A cover must screen a 13.56 MHz coil round a glass tube. Emissions count up to 1 GHz. Millimetres: x from the instrument's left, y from its front, z from the bench.
- Tube axis x 503, z 397; coil radius 43, from y 165 to 237.
- Earthed deck, top z 312: M3 studs at x 432/574, every 50 from y 65 to 365. Other screws stand there ahead of y 48.
- End stands, y 38–48 and 375–385: sides x 440/566, top z 465, upper corners cut by 8.5. M4 threads in their sides at y 43/380, z 380/425.
- The glow is watched from the left, through y 243–370, z 413–438, looking down at the axis.
- A fan below the deck at y 108 blows in 20 m³/h.
- On top, at x 503: light sensor M8, y 150; thermostat, M3 at y 112/136. Switch plate: M4 at x 483/523, y 56.6.

Screening depends on contact all round, so the shield is one sheet of bare aluminium, 1.5 thick, laser-cut and folded over the stands' outline. Paint would break the contact.

Feet 13 wide lie on the deck and are drawn down every 50 mm. A gap of that length resonates only at 3 GHz, well above the range that counts. The feet are cut away ahead of y 48 to clear the screws there.

Fifteen upright slots, 6 × 50, open the left wall behind the window. Seven slots of 60 × 4 in the roof, over the coil, let the warm air out. Even the longest resonates at about 2.5 GHz. With screws in the stands' sides alone, the roof's seam on each stand would run 197 from screw to screw and could resonate at 0.8 GHz, inside the range that counts. So the roof has four 4.8 holes too, at x 465/541 and y 43/380, for M4 screws into the stands' tops. The longest gap there is 76, which resonates at 2 GHz. The stands' designer is asked for the threads: two M4, 8 deep, in the top of each stand.

Six bends add up their errors, so the fixing holes have 0.8 of play: 4.8 for M4 and 3.8 for M3. The roof takes pressed-in nuts for the thermostat and the switch plate.

CAD program (CadQuery, mm):

```python
"""Shield."""

import cadquery as cq

CLINCH = {3: 4.2, 4: 5.4, 5: 6.4}  # holes for self-clinching nuts
WIDTH = 590
SKIN = 1.5
BEND_PLAY = 0.8
TOWER_Y = 30
HOOD_X = 416
WINDOW_Y = 306.5
DECK_Z = 312
AXIS_X, AXIS_Z = (HOOD_X + WIDTH) / 2, 397
STAND_W, STAND_T, STAND_TOP, STAND_CORNER, FRONT_STAND_Y = 126, 10, 465, 8, 38
FLANGE_T = 28
FLANGE_Y = FRONT_STAND_Y + STAND_T
QUARTZ_L = 334
QUARTZ_PLAY = 0.5
SOCKET_DEPTH = 14
CUSHION_T = 1
QUARTZ_Y = FLANGE_Y + FLANGE_T - SOCKET_DEPTH + CUSHION_T + QUARTZ_PLAY
BLOCK_Y = QUARTZ_Y + QUARTZ_L + QUARTZ_PLAY + CUSHION_T - SOCKET_DEPTH
REAR_STAND_Y = BLOCK_Y - STAND_T
ANTENNA_Y = 168
AIR_SLOT = (60, 4, 1.9)
AIR_PITCH = 11
AIR_OUTLETS = 7
VIEW_SLOT, VIEW_SLOTS, VIEW_PITCH, VIEW_Z = (6, 50, 2.9), 15, 8, AXIS_Z + 18  # in the shield, behind the window
GLOW_Y = 150
GLOW_THREAD = 8
THERMOSTAT_Y, THERMOSTAT_HOLES = 124, 24
BOND_PITCH = 50  # between the fasteners of an RF seam
SHIELD_FOOT, SHIELD_STUDS_APART, SHIELD_STUD_Y, SHIELD_STUD_COUNT = 13, 142, 65, 7
SWITCH_REACH = 15.1  # from an interlock's middle to its seated cover; it switches at 15.9 and bottoms at 14.2
SWITCH_SLOTS = [(x, -10) for x in (-20, 20)]

STAND_MIDDLES = (FRONT_STAND_Y + STAND_T / 2, REAR_STAND_Y + STAND_T / 2)
SHIELD_SCREWS = [(y, z) for y in STAND_MIDDLES for z in (380, 425)]
ROOF_SCREWS = [(x, y) for y in STAND_MIDDLES for x in (-38, 38)]  # into the stands' tops, to shorten the roof's seams
THERMOSTAT_SCREWS = [(0, THERMOSTAT_Y + i * THERMOSTAT_HOLES / 2) for i in (-1, 1)]
SWITCH_PLATE_SCREWS = [(-x, TOWER_Y + SKIN + SWITCH_REACH - y) for x, y in SWITCH_SLOTS]


def fold(points, t, span):
    """A bent sheet along Y: the points are the corners of one face, and the metal lies to their left."""
    face = [cq.Vector(x, z) for x, z in points]
    ways = [(b - a).normalized() for a, b in zip(face, face[1:])]
    lefts = [cq.Vector(-w.y, w.x) for w in ways]
    other = [p + (a + b) * (t / (1 + a.dot(b))) for p, a, b in zip(face, lefts[:1] + lefts, lefts + lefts[-1:])]
    sheet = (
        cq.Workplane("XZ", origin=(0, span[0], 0))
        .polyline(face + other[::-1])
        .close()
        .extrude(span[0] - span[1])
    )
    middle = sum(span) / 2
    for p, q, a, b in zip(face[1:], other[1:], ways, ways[1:]):
        outside, inside = (p, q) if a.cross(b).z > 0 else (q, p)
        for corner, radius in ((inside, t), (outside, 2 * t)):
            sheet = sheet.edges(cq.selectors.NearestToPointSelector((corner.x, middle, corner.y))).fillet(radius)
    return sheet


left = AXIS_X - STAND_W / 2
side = [(left - SHIELD_FOOT, DECK_Z), (left, DECK_Z), (left, STAND_TOP - STAND_CORNER), (left + STAND_CORNER, STAND_TOP)]
shield = fold(side + [(2 * AXIS_X - x, z) for x, z in side[::-1]], SKIN, (FRONT_STAND_Y, BLOCK_Y))

# clears the deck's front screws
shield = shield.cut(cq.Workplane("XY").box(WIDTH, FLANGE_Y, DECK_Z + 2.5 * SKIN, centered=False))

width, height, radius = VIEW_SLOT
view_slots = (
    cq.Workplane("YZ", origin=(left - SKIN, WINDOW_Y, VIEW_Z))
    .rarray(VIEW_PITCH, 1, VIEW_SLOTS, 1)
    .rect(width, height)
    .extrude(6)
    .edges("|X")
    .fillet(radius)
)
shield = shield.cut(view_slots)

width, height, radius = AIR_SLOT
air_slots = (
    cq.Workplane("XY", origin=(AXIS_X, ANTENNA_Y + AIR_PITCH * (AIR_OUTLETS - 1) / 2, STAND_TOP + SKIN))
    .rarray(1, AIR_PITCH, 1, AIR_OUTLETS)
    .rect(width, height)
    .extrude(-6)
    .edges("|Z")
    .fillet(radius)
)
shield = shield.cut(air_slots)

# holes in the top
for points, d in (
    ([(0, GLOW_Y)], GLOW_THREAD + 0.2),
    (THERMOSTAT_SCREWS, CLINCH[3]),
    (SWITCH_PLATE_SCREWS, CLINCH[4]),
    (ROOF_SCREWS, 4 + BEND_PLAY),
):
    top = cq.Workplane("XY", origin=(AXIS_X, 0, STAND_TOP + SKIN))
    shield = shield.cut(top.pushPoints(points).circle(d / 2).extrude(-6))

# holes in the sides, for the stands
shield = shield.cut(
    cq.Workplane("YZ", origin=(AXIS_X, 0, 0))
    .pushPoints(SHIELD_SCREWS)
    .circle((4 + BEND_PLAY) / 2)
    .extrude(STAND_W, both=True)
)

# holes in the feet, for the deck's studs
shield = shield.cut(
    cq.Workplane("XY", origin=(AXIS_X, SHIELD_STUD_Y + BOND_PITCH * (SHIELD_STUD_COUNT - 1) / 2, DECK_Z + SKIN))
    .rarray(SHIELD_STUDS_APART, BOND_PITCH, 2, SHIELD_STUD_COUNT)
    .circle((3 + BEND_PLAY) / 2)
    .extrude(-12)
)

result = shield
```
